- Purpose: carry the turn of a hanging knob up to a rack, to move a microscope stage fore and aft.
- It turns on a fixed brass post 8 mm across. Datum: the underside of the post's 16 mm flange; distances run downward.
- Rack: brass, module 0.5, 20 degrees, from 0.3 to 2.8 mm, pitch line 6 mm from the post's axis.
- Knob: 9.7 mm bore from 31.8 to 45.8 mm, ending in a shoulder. Its M3 set screw bears at 34.6 mm, where the post is relieved to 7.6 mm.
- A spring washer pushes the knob upward with about 25 N, to give drag.
- Load: about 40 N mm in use. Forced at a stop: 285 N mm, or 47.5 N at the rack.
- Hands and ethanol reach it. Make 4,000 a year.

A pitch line 6 mm from the axis gives 24 teeth at module 0.5. The knob is some 30 mm lower, so I extend the gear downward as a tube and make both in one piece. It is turned from free-cutting steel, hobbed, and nickel plated against hands and ethanol.

The forced tooth stress is 47.5/(2.5 x 0.5 x 0.337) = 113 MPa, which the steel bears unhardened.

The teeth are 3.8 mm long and cover the whole rack. Their upper end face bears on the post's flange, and the lower end of the tube stands on the knob's shoulder. The spring washer therefore clamps the train lightly and supplies the drag.

The reamed bore is 8.06 mm and the tube 9.66 mm, so the wall is only 0.8 mm. The set screw may dent it, but it does so over the post's relief, where a small bulge doesn't bind.

CAD program (build123d, mm):

```python
"""Y pinion. Heights run upward from the stage's top face; the underside of the post's flange is at z = -16.2."""

from math import acos, cos, degrees, pi, radians, sin, tan
from build123d import *

MODULE = 0.5
Y_TEETH = 24
BACKLASH = 0.05
STAGE_T = 16
CUT = Mode.SUBTRACT
UP = (0, 0, 1)
DOWN = (0, 0, -1)


def polar(r, angle, *z):
    return (r * cos(radians(angle)), r * sin(radians(angle)), *z)


def slope(angle):
    return tan(radians(angle))


def facing(at, way):
    return Location(Plane(at, z_dir=way))


def disc(d, z0, z1, at=(0, 0), draft=0, mode=Mode.ADD, on=Location()):
    """A round boss or hole, d across at z0 and narrowing by the draft toward z1."""
    plane, h = Plane(on * facing((*at, z0), UP if z1 > z0 else DOWN)), abs(z1 - z0)
    add(Solid.make_cone(d / 2, d / 2 - h * slope(draft), h, plane) if draft else Solid.make_cylinder(d / 2, h, plane), mode=mode)


def pad(sketch, z0, z1, draft=0, mode=Mode.ADD, on=Plane.XY):
    """A sketch extruded from z0 to z1, narrowing by the draft."""
    face = (on.offset(z0) * sketch).face()
    way = on.z_dir * (z1 - z0)
    extrude(face if face.normal_at().dot(way) > 0 else -face, way.length, taper=draft, mode=mode)


def teeth(module, count, z0, z1, shift=0, turned=0):
    """Involute teeth of 20 degrees, the first on +x."""
    pitch = module * count / 2
    base, tip, root = pitch * cos(radians(20)), pitch + module * (1 + shift), pitch - module * (1.25 - shift)
    involute = lambda r: tan(acos(min(1, base / r))) - acos(min(1, base / r))
    half = lambda r: degrees((module * (pi / 2 + 2 * shift * slope(20)) - BACKLASH) / (2 * pitch) + involute(pitch) - involute(r))
    flanks = [Edge.make_three_point_arc(*[polar(r, side * half(r)) for r in (root, (root + tip) / 2, tip)]) for side in (-1, 1)]
    lands = [Edge.make_line(polar(tip, -half(tip)), polar(tip, half(tip))), Edge.make_line(polar(root, half(root)), polar(root, 360 / count - half(root)))]
    pad(Face(Wire([edge.rotate(Axis.Z, turned + 360 * k / count) for k in range(count) for edge in flanks + lands])), z0, z1)


with BuildPart() as pinion:
    teeth(MODULE, Y_TEETH, -20, -STAGE_T - 0.2)
    disc(9.66, -62, -20)
    disc(8.06, -62, 0, mode=CUT)

result = pinion.part
```
